- Turns the foot of a round post into a T that locks in a socket, in the bed of a truck.
- Datum: the post's axis. The post is 25.4 mm across there, and its cross hole can be reamed to suit.
- The T drops through an obround opening, 41 x 27 mm, lying along it. The post is then turned 90 degrees, and the pin must hook under the lip on both sides.
- On thin lips the pin lies between two lugs, 14 mm apart.
- Lift on the post is 11.9 kN, shared by the two ends.
- It must never come out of the post. Water and salt reach it.
- One per post, four posts a kit, 1,000 kits a year.

The opening sets the length from both sides. At 38.1 mm, with 1.2 mm chamfers, the pin's ends clear the rounded ends of the opening by about 0.4 mm. Once turned, it reaches 5.5 mm under the lip on each side.

The lugs allow less than 14 mm of diameter, so I use 12.73 mm, pressed into a hole reamed to 12.7 mm. The interference of 0.03 mm holds it, and the chamfers start it.

Each end carries about 6 kN. With an arm of some 9.4 mm into the post, that bends the pin by 56 N·m, or 275 MPa. I want a good margin over that, since this pin alone stops the post from lifting. It is therefore 42CrMo4, turned, knurled and parted off from bar already at 30 HRC. It has no coating, so it will rust in time.

The part in FreeCAD (millimetres):

```python
"""Lock pin."""

import FreeCAD as App
import Part
from FreeCAD import Vector

LOCK_HOLE = 12.7
LOCK_L = 38.1
LOCK_CHAMFER = 1.2
LOCK_D = LOCK_HOLE + 0.03

half = Part.makeCylinder(LOCK_D / 2, LOCK_L / 2, Vector(0, 0, 0), Vector(0, 1, 0))
end_edges = [e for e in half.Edges if e.BoundBox.YMin > LOCK_L / 4]
half = half.makeChamfer(LOCK_CHAMFER, end_edges)

result = half.fuse(half.mirror(Vector(0, 0, 0), Vector(0, 1, 0)))
Part.show(result)
```
